- Fixed foot of a swivel on a wearer's shoulder; an arm turns on it by hand, unpowered.
- Datum: swivel axis and the face on which the arm's bush runs, z up. At zero swing the arm points to 180 degrees.
- The post is 8.03 mm thick where it is held, up to z = -0.5, and tapers from there to 7.96 mm at the face. It has a flange 12 mm across and 2 mm thick at its lower end.
- The bush flange on the face is 15 mm across and 1 mm thick; the arm's underside lies above it.
- The arm's underside has an arc groove of 9.5 mm radius, 4 mm wide and 5.5 mm deep. Its round ends are centred at 99.2 and 306.8 degrees. Swing must end at -30 and +120 degrees.
- A metal plate lies at z = -13, with M4 threads at (21, ±6).
- Between z = -13 and -7 the foot passes a round-ended opening 24.4 mm wide, with end centres at x = 0 and 16.
- Load: 5.2 N m tilting the post in use, and up to 17 N m when the wearer fights the drive.
- Quantity: 5 a year.

This piece must hold the post upright and end the swing, without resting on the soft layers it passes through. It is milled from 6061; five a year justify no tool.

The foot is 24 mm wide and reaches down to the plate, so the screws clamp metal on metal. Above it a 28 mm wide, 7 mm thick flange covers the opening's edge. Two M4 heads sit in 7.5 mm counterbores, 4 mm deep.

The post presses into an 8 mm bore from below, and a 12.5 mm recess takes its flange flush. That leaves 11 mm of bore, of which the lead-in takes 0.3 mm and the post's taper 0.5 mm. The other 10.2 mm stand against the tilt: 6 x 17,000 / (8 x 10.2²) = 123 MPa on the edge, which 6061-T6 bears.

The stop is a solid lug on the same radius as the groove, 3.6 mm wide, with end centres at 218 and 278 degrees. It meets the groove's ends at +120 and -30. It stands 6 mm high, 0.5 mm short of the groove's floor, and clears the bush flange by 0.2 mm. Lug, top face and bore are cut in one set-up, which keeps them concentric.

CAD program (OpenSCAD, mm):

```openscad
// Turntable base.

$fn = 96;

CLEAR_4 = 4.5;
LEAD = 0.3;
BASE_T = 7;
BASE_W = 28;
BASE_RUN = 16;
BASE_SCREWS = [[21, -6], [21, 6]];
BASE_BORE = 7.5;
BASE_BORE_DEEP = 4;
FOOT_W = 24;  // the foot stands on the metal plate, through the opening
FOOT_T = 6;
STOP_LUG_R = 9.5;
STOP_LUG_W = 3.6;
STOP_LUG_H = 6;
STOP_LUG_ARC = [218, 278];
SWING_BUSH = [8, 10, 5.5, 15];  // bore, outside, length, flange
POST_FLANGE = 12;
POST_FLANGE_T = 2;
SOLE = -BASE_T - FOOT_T;
POST_FLANGE_ROOM = POST_FLANGE + 0.5;
eps = 0.01;

// A hole down from the origin, with a lead-in at its mouth.
module hole(d, depth, lead = 0) {
    translate([0, 0, -depth])
        cylinder(h = depth + eps, d = d);
    if (lead > 0)
        translate([0, 0, -lead])
            cylinder(h = lead + eps, r1 = d / 2, r2 = d / 2 + lead + eps);
}

function polar(r, a) = r * [cos(a), sin(a)];

// A band along an arc, with round ends centred at first and last.
module arc_slot(radius, first, last, width) {
    n = 48;
    step = (last - first) / n;
    polygon(concat(
        [for (i = [0:n]) polar(radius + width / 2, first + i * step)],
        [for (i = [1:n - 1]) polar(radius, last) + polar(width / 2, last + i * 180 / n)],
        [for (i = [0:n]) polar(radius - width / 2, last - i * step)],
        [for (i = [1:n - 1]) polar(radius, first) + polar(width / 2, first + 180 + i * 180 / n)]
    ));
}

module base_plan(width = BASE_W) {
    hull()
        for (x = [0, BASE_RUN])
            translate([x, 0])
                circle(d = width);
}

module stop_lug() {
    arc_slot(STOP_LUG_R, STOP_LUG_ARC[0], STOP_LUG_ARC[1], STOP_LUG_W);
}

difference() {
    union() {
        translate([0, 0, -BASE_T])
            linear_extrude(BASE_T)
                base_plan();
        translate([0, 0, SOLE])
            linear_extrude(FOOT_T + 1)
                base_plan(FOOT_W);
        translate([0, 0, -1])
            linear_extrude(STOP_LUG_H + 1)
                stop_lug();
    }
    for (at = BASE_SCREWS)
        translate(at) {
            hole(CLEAR_4, BASE_T + FOOT_T + eps);
            hole(BASE_BORE, BASE_BORE_DEEP);
        }
    translate([0, 0, SOLE])
        rotate([180, 0, 0])
            hole(POST_FLANGE_ROOM, POST_FLANGE_T);
    translate([0, 0, SOLE + POST_FLANGE_T])
        rotate([180, 0, 0])
            hole(SWING_BUSH[0], BASE_T + FOOT_T, LEAD);
}
```
